- Holds down a loose half-round screen in a wood crusher when the hood above it shuts. There is one at each end of the screen.
- Distances are from the rotor's axis, at the level of the joint between hood and casing. The screen's inner face is at 317 and it is 3 thick and 266 wide. A strip welded to its end covers 320 to 350, is 246 long, and lies flush with the joint.
- The hood's shell, to which the sill is welded, has its inner face at 349.
- Hammers sweep radius 306, within 83 of the middle to each side.
- In the hood, a seal carrier stands 123 to one side of the middle.
- Load: if the drive's peak of 308 N m all dragged on the screen, one end would lift with 970 N.
- 600 a year.

Nothing screws the screen down, so once the hood is open it can be slid out round the rotor; the sill does the holding. It is a plain rectangle of 6 mm S235, 32 x 246, cut by laser.

The 32 reaches from the hood's shell to the screen's inner face. It therefore covers the screen's edge, where wood would catch, and stays 11 from the hammers. The last 10 of that edge at each end stays bare, 40 to the side of the hammers' path. The 246 matches the strip on the screen and just fits beside the seal carrier.

As a ledge off the shell it sees at most 970 N x 32 mm = 31 N m. Over its full length that is 21 MPa. It is welded from above, which keeps the bead out of the joint.

CAD program (FreeCAD, mm):

```python
"""Hood sill. Holds the screen down and covers its edge but for 10 at each end. It is welded to the wrapper, the hood's shell, from above.

The origin is the middle of the underside: 333 from the rotor's axis, at the level of the joint. x runs across the sill, y along it, and z is up.
"""

import FreeCAD as App
import Part
from FreeCAD import Vector

PLATE_T = 6
CASE_R = 355
SCREEN_R = 317
SCREEN_END_L = 246
WRAPPER_R = CASE_R - PLATE_T  # inside; this one skin is the milling chamber's wall
length = WRAPPER_R - SCREEN_R
width = SCREEN_END_L
thickness = PLATE_T

result = Part.makeBox(length, width, thickness, Vector(-length / 2, -width / 2, 0))
Part.show(result)
```
